After a stator is wound, each slot holds half of two coils that belong to different phases. This part closes the slot's mouth and keeps the phases apart, at 135 V and up to about 147 °C.

Positions are in mm from the motor's axis, with y along the slot's middle:

- Mouth 3.2 wide, from the bore at 38 to 40.57. The rotor turns at radius 37.4.
- Paper lips flank the mouth. Their inner faces start at (±1.81, 40.77) and fall away outward at 15°.
- Paper on the slot's floor: inner face at y = 53.33.
- The nearest wires, 1.34 thick, are centred at (±3.3, 42.5). At least 3.3 stays free between the coils.
- The stack is 50 long, and the paper stands 2.5 out of each end.
- It goes in endways, past finished coils.
- Yearly need: 120,000.

One moulding does both jobs: a head that shuts the mouth and a web that parts the coils. PPS-GF40 withstands the heat and stays stiff enough, in thin walls, to be pushed in endways.

The head is 5.6 wide and 0.9 thick, so it laps the mouth by 1.2 a side over the paper lips and clears the wires. A nose 3.0 wide sits in the 3.2 mouth and guides the part. It ends at 39.8, which is 2.4 from the rotor.

The web ends at 53.13, which is 0.2 short of the paper on the floor. The paper leaves 12.56 between its lips and the floor, and the part takes 12.33 of it, from the head's underside to the web's edge, so it has 0.23 of play. A web that ran right to the paper would leave only 0.03. A moulding varies by about ±0.05 over that length, and the paper varies too, so some wedges would jam or tear the paper on the way in. The gap at the floor is far too small for a wire to pass.

The web is 1.2 thick at the head and 0.9 at its edge, which leaves about 1 to the coils on each side. That taper is also its draft, since the mould parts along the back of the head. The web's ends slope by 0.2 for the same reason. At 55 long it matches the paper.

The model, in CadQuery:

```python
"""Slot wedge. Its head shuts the slot over the liner's lips, its nose sits in the mouth, and its web parts the two phases."""

from math import cos, radians, sin, tan
import cadquery as cq

SHEET = 0.5
SHEETS = 100
STACK = SHEET * SHEETS
TEETH = 12
TOOTH_TIP = 39.6
SLOT_MOUTH = 3.2
FLOOR_W = 22
LINER = 0.25
CUFF = 2.5
LINER_L = STACK + 2 * CUFF
WEDGE_AT, WEDGE_W, WEDGE_T, WEDGE_WEB = 40.8, 5.6, 0.9, 1.2
WEDGE_PLAY = 0.2  # between the web's edge and the paper on the floor, so that the wedge slides in
WIRE_PITCH = 1.38
LANES = 9
SLOT_FLOOR = TOOTH_TIP + 2 * LINER + LANES * WIRE_PITCH

HALF_PITCH = 180 / TEETH


def floor_corner_y(inset=0):
    """Height at which the slot's floor cuts across to the next tooth, in the slot that lies on +y."""
    x, y = FLOOR_W / 2 - inset * tan(radians(HALF_PITCH / 2)), SLOT_FLOOR - inset
    return x * sin(radians(HALF_PITCH)) + y * cos(radians(HALF_PITCH))


WEDGE_TOP = WEDGE_AT + WEDGE_T

edge, nose = floor_corner_y(LINER) - WEDGE_PLAY, SLOT_MOUTH / 2 - 0.1
side = [
    (nose, WEDGE_AT - 1), (nose, WEDGE_AT), (WEDGE_W / 2, WEDGE_AT), (WEDGE_W / 2, WEDGE_TOP),
    (WEDGE_WEB / 2, WEDGE_TOP), (WEDGE_WEB / 2 - 0.15, edge),
]
wedge = (
    cq.Workplane("XY")
    .polyline([*side, *[(-x, y) for x, y in side[::-1]]])
    .close()
    .extrude(LINER_L)
    .edges("|Z")
    .edges(cq.selectors.BoxSelector((-WEDGE_WEB, WEDGE_TOP - 0.1, 0), (WEDGE_WEB, WEDGE_TOP + 0.1, LINER_L)))
    .fillet(0.4)
)

# The web's ends are drafted too
for end, way in ((0, 1), (LINER_L, -1)):
    corners = [(WEDGE_TOP, end), (edge, end + way * 0.2), (edge, end)]
    wedge = wedge.cut(cq.Workplane("YZ").polyline(corners).close().extrude(WEDGE_W, both=True))

result = wedge
```
